On each drive shaft of a transfer cart, something has to hold the distance between the wheel and its outer bearing. 120 a year.

Measured along the shaft from the wheel's middle, the hub's face is at 50 and the bearing's inner ring begins at 104.6. The hub is 104 in diameter there. The inner ring is 75.6 in diameter, and seals stand around it, which nothing may touch. The shaft between them is 59.98.

Wheel and bearings are held endwise by two circlips in fixed grooves, with a fixed collar on the shaft between the wheel and the inner bearing, and the lengths of hub and bearings vary by tenths. The part turns with the shaft. In curves the wheel pushes sideways with up to 10 kN. It is put on by hand from the shaft's end, in a dusty hall.

The gap is 54.6 mm, and the part only sees end thrust, so a plain ring turned from C45 hollow bar is enough.

Its outside is 72, which keeps it within the 75.6 mm inner ring and away from the seals. The bore is 60.2. That leaves 0.22 mm on the shaft, so the ring slides on by hand and still stays central. With 0.5 mm chamfers on all edges, each end face has about 1000 mm² left, and 10 kN presses on it with 10 MPa.

The shaft's collar and the outer circlip's groove are fixed while the lengths between them vary, so one piece in that row must take up the difference. This is the easiest one to trim: the fitter faces it to suit, until the outer circlip snaps in. The inner bearing sits between the collar and its own circlip, where this ring changes nothing.

So the ring is made 55.6 mm long, 1 mm more than the nominal gap. At 54.6 mm it would have nothing to trim: where hub or bearing is some tenths short, as much end play would be left. The fitter breaks the edges again after facing.

CAD program (CadQuery, mm):

```python
"""Wheel sleeve. Its end on z = 0 lies against the hub, 50 from the wheel's middle. Drawn as made, before it is faced to suit, so that the outer circlip snaps in."""

import cadquery as cq

LEAD_IN = 1  # chamfer on shaft ends and bores
DRIVE_HUB_L = 100
SHAFT_D = 60
SHAFT_COLLAR = 72
BLOCK_AT = 130
RING_SHORT = 25.4
COLLAR_FROM = RING_SHORT - BLOCK_AT
FACING = 1  # extra length, for the fitter to face off


def turned_ring(outer, bore, length, edge):
    """A plain ring with all four edges broken."""
    return (
        cq.Workplane("XY")
        .circle(outer / 2)
        .circle(bore / 2)
        .extrude(length)
        .edges("%CIRCLE")
        .chamfer(edge)
    )


SLEEVE = (SHAFT_COLLAR, SHAFT_D + 0.2, -COLLAR_FROM - DRIVE_HUB_L / 2 + FACING, LEAD_IN / 2)

result = turned_ring(*SLEEVE)
```
